Openings between the legs of a router's bed show its vacuum hoses and filter. A removable cover closes each one.

- The opening is 1305 mm wide between two legs and 200 mm high, between a tie below and the bed's side beam above.
- Datum is the opening's middle. Four M5 threads lie at 642.5 mm to each side and 65 mm up and down. They are in bars welded to the legs, and can be off by half a millimetre.
- The bars' faces lie 2 mm behind the tie's outer face, and the cover should finish flush with the tie.
- It carries no load, but it must not rattle or touch the legs' paint.
- Dusty hall, unheated. The filter is changed through one of these openings.
- 400 a year.

Flush with the tie means 2 mm of thickness, so this is a flat blank of DC01 sheet, laser-cut and powder coated. It has no flanges, since it carries nothing and is held at both ends.

I make it 1303 x 196 mm. That leaves 1 mm at each leg and 2 mm above and below, enough to lift it out without scraping paint. The corners have a 4 mm radius, which is kinder to hands and holds powder better than a sharp point.

The four holes are 6.6 mm for M5 screws. Their 0.8 mm of play to each side takes up the 0.5 mm error of the welded bars. But where the threads are all off to one side, the panel can shift 0.5 + 0.8 = 1.3 mm that way, which is more than the 1 mm gap, and touch the leg's paint. So it must be centred between the legs each time before its screws are tightened; the play always allows that. Hole centres lie 9 mm from the panel's ends, so the screw heads rest fully on sheet.

CAD program (CadQuery, mm):

```python
"""Side panel."""

import cadquery as cq

BOTH = (1, -1)


def corners(x, y, about=(0, 0)):
    return [(about[0] + a * x, about[1] + b * y) for a in BOTH for b in BOTH]


CLEAR = {3: 3.4, 4: 4.5, 5: 5.5, 6: 6.6, 8: 9, 12: 13.5, 16: 17.5}
SHEET = 2
COVER_HOLE = CLEAR[6]
LEG = 200
LEG_Y = (320, 1825, 3330)
BAY = LEG_Y[1] - LEG_Y[0] - LEG
PANEL_H = 196
PANEL_BAR = 20
PANEL_SCREW_Z = 65
PANEL_HOLES = corners((BAY - PANEL_BAR) / 2, PANEL_SCREW_Z)


panel = (
    cq.Workplane("XY")
    .box(BAY - 2, PANEL_H, SHEET, centered=(True, True, False))
    .edges("|Z")
    .fillet(4)
    .faces(">Z")
    .workplane(origin=(0, 0, SHEET))
    .pushPoints(PANEL_HOLES)
    .hole(COVER_HOLE)
)

result = panel
```
